Machined housings never put a bevel gear at exactly the right distance from its partner, and this part makes up the difference. It lies between a gearbox's block and a leg that carries one bevel, on flat faces at least 89 mm across. From the leg's axis, it must clear a 67.97 mm spigot, four M5 screws on a 78 mm circle and a 4 mm dowel at 40 mm radius, 45° from the nearest screws. The correction is measured on each unit and lies between 0.1 and 0.5 mm. The screws clamp the joint with about 28 kN in all, and its edge sees damp air. Each gearbox has two such joints, so 3,000 are used a year.

The thickness is the only thing that changes from unit to unit, so the outline stays the same and the stock is chosen to suit. Shim strip comes already rolled to thickness. The ring is laser-cut from it, and one cutting program covers 0.1 to 0.5 mm, with 0.3 mm as the nominal. Stainless 304 does not rust at the exposed edge.

The bore is 68.4 mm and the dowel hole 4.4 mm. Both are loose, because the spigot and the dowel do the locating. The screw holes are 5.5 mm.

The outside is 88 mm, so the edge stays 0.5 mm inside the flat faces. That leaves about 2,300 mm² of contact, and 28,000 N over it is 12 MPa, too little to squeeze the shim thinner.

The part in build123d (millimetres):

```python
"""Bevel shim."""

from math import cos, radians, sin
from build123d import *

CLEARANCE = {5: 5.5, 6: 6.6}
SCREW = 5
TIE_CIRCLE = 80
LEG_CIRCLE, LEG_COUNT, LEG_START = 78, 4, 45  # these screws hold the leg to the block
DOWEL_D = 4
DOWEL_AT = (TIE_CIRCLE / 2, 0)
LEG_SHIM_T, LEG_SHIM_D, LEG_SHIM_PLAY = 0.3, 88, 0.4  # under each leg, picked from 0.1 to 0.5 to set its bevel
ROOM_D = 68


def polar(radius, angle):
    return (radius * cos(angle), radius * sin(angle))


def circle_of(d, count, start=0):
    """Evenly spaced places on a circle."""
    return [polar(d / 2, radians(start + 360 * k / count)) for k in range(count)]


LEG_HOLES = circle_of(LEG_CIRCLE, LEG_COUNT, LEG_START)


def holes(plane, places, d, depth=None):
    with Locations(plane), Locations(*places):
        Hole(d / 2, depth)


def level(z):
    return Plane.XY.offset(z)


def make_shim(bore, outside, thickness):
    with BuildPart() as shim:
        with BuildSketch():
            Circle(outside / 2)
            Circle(bore / 2, mode=Mode.SUBTRACT)
        extrude(amount=thickness)
    return shim.part


with BuildPart() as shim:
    add(make_shim(ROOM_D + LEG_SHIM_PLAY, LEG_SHIM_D, LEG_SHIM_T))
    holes(level(LEG_SHIM_T), LEG_HOLES, CLEARANCE[SCREW])
    holes(level(LEG_SHIM_T), [DOWEL_AT], DOWEL_D + LEG_SHIM_PLAY)

result = shim.part
```
